Two of these carry and drive a pool robot on tile, plaster and liner, on floor and wall. That makes 80,000 a year.

Each runs round two wheels on fixed axles, 280 apart and 65 above the floor; nothing adjusts them. A wheel has 54 teeth, 58.2 in radius at the tip and 53.9 at the root, 4 wide at the root and 3.2 at the tip. There are two such rows, offset by half a pitch, on either side of a ridge 2.5 wide that is as high as the teeth. The wheel is 35 wide; the ridge's middle lies 16.25 from its outer face.

One wheel drives, with 1.45 N m as a rule and 2.8 N m at peak. The robot turns on the spot, so there is side load as well. The material stays in chlorinated or salt water and dries in the sun.

With fixed axles, the track must tension itself. I mould it endless in polyether TPU of 85 Shore A, stabilised against sunlight, since the polyester kind breaks down in water. It is 16 mm shorter than its way round. The band is 36.5 x 4 mm, so at about 22 MPa it pulls 146 x 0.0174 x 22 = 56 N when new. TPU held stretched loses pull with time; with half of it gone, 28 N are left. At 2.8 N m the drive pulls 47 N, half of it taken from the slack side, which then still keeps about 5 N. A track only 8 mm shorter would have 14 N left against the 23 N that the drive takes, and its slack side would hang loose at peak. The price is friction: a new track loads each wheel with 112 N, which at a friction of 0.15 on a bearing of 14 mm radius costs the drive about 0.24 N m a wheel, and less as the pull eases.

Teeth and lugs are evenly spaced along the free track, at 922/134 = 6.88 a tooth, and the stretch brings them to the 7.0 at which the wheels hold them. If the straights alone were shortened, the teeth would stand 272/40 = 6.8 apart there but 7.0 on the bends. The pull in the runs of a new track would then swing between about 30 and 94 N as it goes round, less what the play of the teeth evens out.

The middle of the band lies on a radius of 60.2, where 54 teeth have a pitch of 7 mm. That gives two rows of 134 teeth round the track, each tooth 4 high and 16.5 wide. The 3.5 gap between the rows takes the wheel's ridge with 0.5 a side and keeps the track on when the robot turns.

The half-pitch offset of the rows also serves the mould: fingers of each half reach through one row to form the inner ends of the other. Outside, 67 lugs, 2.8 high, bring the tread to the floor.

The part in build123d (millimetres):

```python
"""Track, lying flat: the origin is midway between the axles, and z runs across the width, from the robot's side outward."""

from math import atan2, cos, radians, tan
from build123d import *

Z = Vector(0, 0, 1)
WHEELBASE, AXLE_Z = 280, 65
TRACK_W = 36.5
TRACK_PITCH, WHEEL_TEETH = 7, 54
TRACK_TEETH = WHEEL_TEETH + 2 * WHEELBASE // TRACK_PITCH
BAND_IN, BAND_OUT, TOOTH_H, GUIDE_GAP = 58.2, 62.2, 4, 3.5  # the middle of the band lies on the pitch circle
TRACK_STRETCH = 16  # the track is moulded this much shorter than its way round the wheels, which tensions it with about 56 N when new
TRACK_SPAN = WHEELBASE - TRACK_STRETCH / 2
TOOTH_ROW = (TRACK_W - GUIDE_GAP) / 2


def outline(corners, inset=0.0):
    """A closed wire through corners (u, v) or (u, v, radius), moved inward by inset."""
    points = [Vector(c[0], c[1]) for c in corners]
    sense = 1 if sum(a.cross(b).Z for a, b in zip(points, points[1:] + points[:1])) > 0 else -1
    turns = []
    for k, (p, corner) in enumerate(zip(points, corners)):
        a, b = (p - points[k - 1]).normalized(), (points[(k + 1) % len(points)] - p).normalized()
        p = p + Z.cross(a + b) * (sense * inset / (1 + a.dot(b)))
        bend = atan2(a.cross(b).Z, a.dot(b))
        if len(corner) > 2:
            r = max(corner[2] - inset * (1 if bend * sense > 0 else -1), 0.3)
            run = r * tan(abs(bend) / 2)
            turns.append((p - a * run, p + (b - a).normalized() * (r / cos(bend / 2) - r), p + b * run))
        else:
            turns.append((p,))
    edges = []
    for turn, following in zip(turns, turns[1:] + turns[:1]):
        edges += [Edge.make_three_point_arc(*turn)] if len(turn) > 1 else []
        edges.append(Edge.make_line(turn[-1], following[0]))
    return Wire(edges)


def prism(plane, corners, length, draft=0.0, inset=0.0):
    """An outline drawn out along the plane's normal (against it, if length is negative), narrowing by the draft."""
    start = plane * outline(corners, inset)
    if not draft:
        return Solid.extrude(Face(start), plane.z_dir * length)
    return Solid.make_loft([start, plane.offset(length) * outline(corners, inset + abs(length) * tan(radians(draft)))], ruled=True)


def oblong(u0, u1, v0, v1, r=0):
    return [(u, v, r) if r else (u, v) for u, v in ((u0, v0), (u1, v0), (u1, v1), (u0, v1))]


def level(z):
    return Plane.XY.offset(z)


def track_places(count):
    """Places at even steps along the free track's pitch line, each on the centre of a bend or on the line between them, y pointing out."""
    half_turn, places = WHEEL_TEETH * TRACK_PITCH / 2, []
    for k in range(count):
        lap, run = divmod(2 * k * (TRACK_SPAN + half_turn) / count, TRACK_SPAN + half_turn)
        places.append(Rot(0, 0, 180 * lap) * Pos(min(run, TRACK_SPAN) - TRACK_SPAN / 2, 0) * Rot(0, 0, 180 + 180 * max(run - TRACK_SPAN, 0) / half_turn))
    return places


def track_teeth(row, z0, z1, grow=0.0):
    """The inner (0) or outer (1) row. They are staggered by half a pitch, so that each half of the mould reaches through one row."""
    tooth = prism(level(z0), [(-1.6, BAND_IN + 0.3), (-1, BAND_IN - TOOTH_H), (1, BAND_IN - TOOTH_H), (1.6, BAND_IN + 0.3)], z1 - z0, inset=-grow)
    return [tooth.moved(place) for place in track_places(2 * TRACK_TEETH)[row::2]]


lug = Solid.make_loft([Plane.XZ.offset(-r) * outline(oblong(-w, w, end, TRACK_W - end)) for r, w, end in ((BAND_OUT - 0.4, 3.7, 0.3), (AXLE_Z, 2.2, 2.2))], ruled=True)
with BuildPart() as track:
    with BuildSketch():
        SlotCenterToCenter(TRACK_SPAN, 2 * BAND_OUT)
        SlotCenterToCenter(TRACK_SPAN, 2 * BAND_IN, mode=Mode.SUBTRACT)
    extrude(amount=TRACK_W)
    add([lug.moved(place) for place in track_places(TRACK_TEETH // 2)])
    add(track_teeth(0, 0, TOOTH_ROW) + track_teeth(1, TRACK_W - TOOTH_ROW, TRACK_W))

result = track.part
```
